- Holds the outer end of a toy's flat spiral spring, and lets go before a child can overwind it.
- Sits still in a round room of a split case, 18.4 mm across and 10.1 mm long at the split. Its end walls are drafted, and stand 9.9 mm apart at the top and bottom. The front wall, at the split, is the datum.
- The rear wall, from 10.1 to 11.4, has two notches of 2.5 x 2.1 mm, 6 mm to either side of the axis.
- A 2 mm shaft turns on the axis and leaves through the rear.
- The spring is 8.5 mm wide and 16.2 mm across when run down. Its outer end is a round loop, 1.2 mm across, centred 8.6 mm from the axis.
- The loop should hold at 17 N mm and slip at 20 to 35, time after time.
- It must keep the spring together before the motor is assembled.
- Wet, lightly greased; 100,000 a year.

The loop has to hold at 17 N mm and slip by 35, so its seat must be a slope and not a hook. Eight slots, 1.8 mm wide, run through the wall and lean by 28 degrees. The loop rests on the undercut side of one; overwound, it lifts out and drops into the next after an eighth of a turn.

Acetal suits the sliding and the repeated slip. The piece is injection moulded as a cup, open to the front, with the slots open at the rim so that the core forms them without slides.

The bore is 16.2 mm and the outside 18.3, which leaves a wall of about 1 mm. The slots cut that wall into strips, but the case stands only 0.05 to 0.14 mm away and keeps them from spreading. Two lugs, 2.4 x 2 mm, enter the notches; at 35 N mm each carries 35 / 12 = 3 N. The length of 9.8 mm leaves 0.3 mm at the split, but only 9.9 - 9.8 = 0.1 mm at the top and bottom, and that is the end play.

The part in FreeCAD (millimetres):

```python
"""Barrel. Its rim lies on z = 0, 0.15 mm behind the case's front wall, and z runs to the rear. The spring is wound into it from the rim, and stays in it."""

import math
import FreeCAD as App
import Part
from FreeCAD import Vector

DRAFT = 1
RIB_DRAFT = 0.5
PLAY = 0.1
SHAFT_D = 2
LEAD_IN = 0.3
CASE_END = 1.3
STRIP_T = 0.1
STRIP_W = 8.5
LAST_COIL_R = 8.03
HOOK_R = 0.55
BARREL_D, BARREL_BORE, BARREL_FLOOR = 18.3, 16.2, 1
SLOTS, SLOT_W, SLOT_LEAN = 8, 1.8, 28
LUG_X, LUG_W, LUG_H = 6, 2.4, 2
BARREL_DEEP = STRIP_W + 3 * PLAY


def slope(degrees):
    return math.tan(math.radians(degrees))


def post(x, y, z0, z1, d, draft=RIB_DRAFT):
    """A round post that is d across at z1, and thicker toward z0."""
    length = abs(z1 - z0)
    return Part.makeCone(d / 2 + length * slope(draft), d / 2, length, Vector(x, y, z0), Vector(0, 0, z1 - z0))


def socket(x, y, z0, z1, d, draft=RIB_DRAFT):
    """A hole that is d across at z1, with a lead-in at its mouth z0."""
    mouth = d + 2 * abs(z1 - z0) * slope(draft)
    hole = post(x, y, z0, z1, d, draft)
    return hole.fuse(post(x, y, z0, z0 + math.copysign(LEAD_IN + 0.1, z1 - z0), mouth - 0.2, 45))


def slab(x0, x1, y0, y1, z0, z1, draft=0.0):
    """A block of these sizes at z0, which shrinks with the draft toward z1."""
    inset = abs(z1 - z0) * slope(draft)
    ends = []
    for z, less in ((z0, 0), (z1, inset)):
        ends.append(Part.makePolygon([
            Vector(x0 + less, y0 + less, z),
            Vector(x1 - less, y0 + less, z),
            Vector(x1 - less, y1 - less, z),
            Vector(x0 + less, y1 - less, z),
            Vector(x0 + less, y0 + less, z),
        ]))
    return Part.makeLoft(ends, True, True)


def barrel_slots():
    loop = App.Placement(Vector(LAST_COIL_R + HOOK_R, 0, 0), App.Rotation(Vector(0, 0, 1), -SLOT_LEAN))
    shift = App.Placement(Vector(0, SLOT_W / 2 - HOOK_R - STRIP_T / 2 - 0.02, 0), App.Rotation())
    slot = slab(-1.5, 1.5, -SLOT_W / 2, SLOT_W / 2, BARREL_DEEP, 0, -RIB_DRAFT)
    slot = slot.transformed((loop * shift).toMatrix())
    return [slot.rotated(Vector(0, 0, 0), Vector(0, 0, 1), 360 * k / SLOTS) for k in range(SLOTS)]


high = BARREL_DEEP + BARREL_FLOOR
barrel = post(0, 0, 0, high, BARREL_D - 2 * high * slope(RIB_DRAFT))
barrel = barrel.cut(socket(0, 0, 0, BARREL_DEEP, BARREL_BORE))
barrel = barrel.cut(barrel_slots())
lugs = [slab(x - LUG_W / 2, x + LUG_W / 2, -LUG_H / 2, LUG_H / 2, high, high + CASE_END, DRAFT) for x in (LUG_X, -LUG_X)]
barrel = barrel.fuse(lugs)
barrel = barrel.cut(Part.makeCylinder(SHAFT_D / 2 + 0.25, high + 2, Vector(0, 0, -1)))

result = barrel.removeSplitter()
Part.show(result)
```
